- Ties a height post of a welding positioner to the skid beside it, so that the post's load also reaches the anchored skid.
- Datum: the post's axis, vertical. The post is 75 mm in diameter.
- The skid's web is a vertical plate whose near face is 89 mm from that axis.
- Below, the floor plates end at 6.35 mm above the floor. Above, the skid's top flange begins at 146.35 mm, and the machine may rest on it.
- Worst load from the post: 14 kN upward; the downward load goes straight to the floor.
- 240 needed each year, for indoor use.

A flat plate on edge is the stiffest link across so short a gap. It fills the space: 51.5 mm from post to web and 140 mm between floor plate and flange, so it can be welded along both upright edges.

If it took the whole pull alone, the moment at the web, 89 mm from the post's axis, would be 14,000 × 89 = 1,246 N m. A plate 12.7 mm thick has a section modulus of 12.7 × 140² / 6 = 41,500 mm³, so the stress is 30 MPa. S235 is ample and welds to its neighbours without preparation.

The plate is laser-cut with 3 mm corner radii and has no holes or bends. It is painted with the welded base.

The part in build123d (millimetres):

```python
"""Post gusset, drawn lying flat: x runs across the gap between post and skid, y is up when it is fitted.
The origin is the middle of one face, 63.2 from the post's axis and 76.35 above the floor."""

from build123d import *

PLATE_1_4 = 6.35
PLATE_1_2 = 12.7
SKID_X = 440
MEMBER_DEEP = 140
CHASSIS_X = 405
INNER_X = CHASSIS_X - PLATE_1_2
GUIDE = 88.9
POST_D = 75
POST_X = INNER_X - GUIDE / 2
GUSSET = (SKID_X - PLATE_1_4 / 2 - POST_X - POST_D / 2, MEMBER_DEEP)  # between each post and its skid
size = GUSSET
thickness = PLATE_1_2
corner = 3

with BuildPart() as plate:
    with BuildSketch():
        RectangleRounded(*size, corner)
    extrude(amount=thickness)

result = plate.part
```
